- Rear wall of a box that holds two crossed micro servos, used at a robot's right ankle and, turned over, at its right hip.
- Datum: the pitch servo's output axis in its top face; x forward, y toward the knee, z along that output.
- Pitch servo: case x = -17 to 6, y = ±6, z = -21 to 0.
- Roll servo: its top face lies against this wall at x = -17.1, case y = -18.3 to -6.3, z = -25.3 to -2.3. Its gear boss, 11.6 mm across and 4 high with a 5.5 mm lump toward the case's middle, points rearward at y = -12.3. It sits at z = -19.3 in the ankle and -8.3 in the hip.
- Clamping pushes the roll servo, a shim and the pitch servo together toward +y; this wall takes 65 N of it at z = -21 to -11. The shim is 0.3 mm thick between cases 12 mm wide. It is peeled to suit others, from 0.6 mm at 11.8 to none at 12.2, which keeps the boss at y = -12.3.
- A bar with M2 threads meets the wall at y = ±4, z = -22.95.
- A side plate lies on z = 0, with M2 screws at (x, y) = (-15.5, -9) and (-15.5, -16.3).
- A yoke passes behind at x = -23.5.
- 200 a year, indoors.

One wall has to seat the roll servo in two positions, stop the pitch servo and offer threads to a side plate. A bent sheet couldn't carry the small stop lip, so the piece is milled from 6061-T6, servo side first.

The wall is 2.5 mm thick. Its window is two 11.9 mm circles, 11 mm apart, joined by a 5.8 mm slot for the lump. The boss fits either circle with 0.15 mm all round, so one piece serves ankle and hip.

The window reaches z = -25.25. The wall therefore widens from 24.7 to 26.3 mm there, or the window would break out of its edge.

The lip is 1 mm thick, 3 long and 10 wide. With 65 N on its very tip it sees 65 x 3 / (10 x 1² / 6) = 117 MPa, about half of yield.

A tab 2.2 mm thick holds 5.5 turns of M2 thread. The bar's screws are countersunk, clear of the yoke.

The part in FreeCAD (millimetres):

```python
"""Carrier rear right."""

import math
import FreeCAD as App
import Part
from FreeCAD import Vector

M16 = 1.6
M2 = 2
M25 = 2.5
CLEAR = {M16: 1.8, M2: 2.2, M25: 2.7}
SINK = {M16: 2.6, M2: 3.2}
PLAY = 0.1
LOOSE = 0.15
SERVO_L, SERVO_W, SERVO_H, SERVO_NOSE = 23, 12, 21, 6
SERVO_TAIL = SERVO_L - SERVO_NOSE
SERVO_ROOM = 0.2  # the box takes servo cases that are this much over size
BOSS_D = 11.6
LUMP_D = 5.5
IDLER_WALL = 3.5
IDLER_Z = -SERVO_H - SERVO_ROOM - IDLER_WALL
SHIM_T = 1.5 * SERVO_ROOM
ROLL_DROP = SERVO_W + SHIM_T
CARRIER_TOP, CARRIER_BOTTOM, CARRIER_ROUND = 7, -ROLL_DROP - 7.3, 11
CARRIER_REAR, CARRIER_REAR_T, CARRIER_REAR_W = -SERVO_TAIL - PLAY, 2.5, 26.3
TAB_T = 2.2
REAR_TAB = (4.1, 13.4)
LIP_L = 3
ROLL_SEATS = {"ankle": -TAB_T - PLAY - SERVO_TAIL, "hip": -TAB_T - PLAY - SERVO_NOSE}
REAR_TAB_SCREWS = [(-15.5, -9), (-15.5, -16.3)]
IDLER_SCREW_Y, IDLER_SCREW_Z = 4, IDLER_Z + IDLER_WALL / 2


def rounded(corners, x):
    """A polygon from (y, z, corner radius), on the plane at x."""
    points = [Vector(x, y, z) for y, z, radius in corners]
    bends = []
    for i, point in enumerate(points):
        radius = corners[i][2]
        if not radius:
            bends.append([point])
            continue
        u = (points[i - 1] - point).normalize()
        v = (points[(i + 1) % len(points)] - point).normalize()
        half = u.getAngle(v) / 2
        reach = radius / math.tan(half)
        middle = point + (u + v).normalize() * (radius / math.sin(half) - radius)
        bends.append([point + u * reach, middle, point + v * reach])
    edges = []
    for i, bend in enumerate(bends):
        edges.append(Part.makeLine(bends[i - 1][-1], bend[0]))
        if len(bend) == 3:
            edges.append(Part.Arc(*bend).toShape())
    return Part.Face(Part.Wire(edges))


def block(x, y, z):
    """A box between two values on each axis."""
    return Part.makeBox(x[1] - x[0], y[1] - y[0], z[1] - z[0], Vector(x[0], y[0], z[0]))


def holes(places, way, d, depth, sink=None):
    """Cutters that start at the places and go along way."""
    cutters = []
    for place in places:
        cutters.append(Part.makeCylinder(d / 2, depth, place, way))
        if sink:
            cutters.append(Part.makeCone(sink / 2, d / 2, (sink - d) / 2, place, way))
    return cutters


def carrier_outline(width):
    """Seen along x, as (y, z); the corner beside the pitch output is rounded."""
    return [(CARRIER_BOTTOM, -width, 1), (CARRIER_BOTTOM, 0, 0), (CARRIER_TOP, 0, CARRIER_ROUND), (CARRIER_TOP, IDLER_Z, 0.5)]


def lip(x):
    """The pitch servo is clamped against one of these at each end."""
    return block(x, (SERVO_W / 2, CARRIER_TOP), (-SERVO_H, -CARRIER_ROUND))


def double_window(x):
    """Two round seats for the boss, joined by a slot for the lump."""
    radius = BOSS_D / 2 + LOOSE
    half = LUMP_D / 2 + LOOSE
    rise = math.sqrt(radius**2 - half**2)
    low, high = min(ROLL_SEATS.values()), max(ROLL_SEATS.values())
    a = Vector(x, -ROLL_DROP - half, low + rise)
    b = Vector(x, -ROLL_DROP + half, low + rise)
    c = Vector(x, -ROLL_DROP + half, high - rise)
    d = Vector(x, -ROLL_DROP - half, high - rise)
    return Part.Face(Part.Wire([
        Part.Arc(a, Vector(x, -ROLL_DROP, low - radius), b).toShape(),
        Part.makeLine(b, c),
        Part.Arc(c, Vector(x, -ROLL_DROP, high + radius), d).toShape(),
        Part.makeLine(d, a),
    ]))


def make_carrier_rear_right():
    """Its double window places the roll servo lengthwise in either seat; across, the shim sets it, and the boss stands clear."""
    back = CARRIER_REAR - CARRIER_REAR_T
    widening = [(-SERVO_W / 4, IDLER_Z, 3), (-SERVO_W / 2, -CARRIER_REAR_W, 2)]
    thickness = Vector(CARRIER_REAR_T, 0, 0)
    part = rounded(carrier_outline(CARRIER_REAR_W) + widening, back).extrude(thickness)
    part = part.cut(double_window(back).extrude(thickness))
    tab = block((CARRIER_REAR, CARRIER_REAR + REAR_TAB[0]), (CARRIER_BOTTOM, CARRIER_BOTTOM + REAR_TAB[1]), (-TAB_T, 0))
    part = part.multiFuse([tab, lip((CARRIER_REAR, CARRIER_REAR + LIP_L))]).removeSplitter()
    idler_screws = [Vector(back, s * IDLER_SCREW_Y, IDLER_SCREW_Z) for s in (-1, 1)]
    cutters = holes(idler_screws, Vector(1, 0, 0), CLEAR[M2], CARRIER_REAR_T, SINK[M2])
    cutters += holes([Vector(x, y, 0) for x, y in REAR_TAB_SCREWS], Vector(0, 0, -1), M2, TAB_T)
    for cutter in cutters:
        part = part.cut(cutter)
    return part.removeSplitter()


result = make_carrier_rear_right()
Part.show(result)
```
